A pair of 8 x 22 x 7 mm angular contact bearings holds the screw of a linear slide. Design the part that clamps their outer rings into the block.

Take the exposed face of the outer ring as z 0, with z toward the motor. That ring spans 13 to 22 mm in diameter; the inner ring, 12.5 mm, and a 12 mm spacer turn inside it. Round the bearing the block has a pocket of 34.5 mm diameter, its floor at z 0.5, with four M2.5 threads on a 27 mm circle. The motor's fixed face covers the pocket at z 4.0, so everything, screw heads included, must stay below it.

Thrust toward the motor reaches 334 N at stall, and at most 2 kN for an instant when the table hits its stop. The place is greasy, closed and warm. 1,500 a year.

Only the outer ring may be touched, and it must be touched before the block is. I turn a flanged ring from C45 bar, then drill and countersink it in a jig and nickel it.

A nose 1 mm high and 21.9 mm across bears on the ring. The pocket's floor lies 0.5 mm beyond the ring's face, so the flange stays 0.5 mm off it and all the screws' force goes into the bearings. The 17 mm bore clears the inner ring by more than 2 mm all round.

The flange is 34 mm across and 2.5 mm thick, and ends at z 3.5. Countersunk heads finish flush, which leaves 0.5 mm to the motor. Even the full 2 kN puts 500 N on each M2.5 screw, or about 150 MPa on its 3.4 mm².

The model, in CadQuery:

```python
"""Bearing retainer. Z = 0 is the flange's underside, which lies at z 1 from the outer ring's face."""

import cadquery as cq

CLEAR = {2: 2.4, 2.5: 2.9, 3: 3.4, 4: 4.5}
SUNK_HEAD = 2.24  # ISO 10642: head over thread diameter
FIXED_D = 22
RETAINER_D = 34
RETAINER_T = 2.5
RETAINER_BORE = 17
RETAINER_NOSE = 1
RETAINER_PCD = 27


r, nose, c = RETAINER_D / 2, FIXED_D / 2 - 0.05, 0.3
result = (
    cq.Workplane("XZ")
    .polyline([
        (RETAINER_BORE / 2, -RETAINER_NOSE),
        (nose - c, -RETAINER_NOSE),
        (nose, c - RETAINER_NOSE),
        (nose, 0),
        (r - c, 0),
        (r, c),
        (r, RETAINER_T),
        (RETAINER_BORE / 2, RETAINER_T),
    ])
    .close()
    .revolve(360, (0, 0, 0), (0, 1, 0))
    .faces(">Z")
    .workplane(origin=(0, 0, 0))
    .polarArray(RETAINER_PCD / 2, 0, 360, 4)
    .cskHole(CLEAR[2.5], SUNK_HEAD * 2.5, 90)
)
```
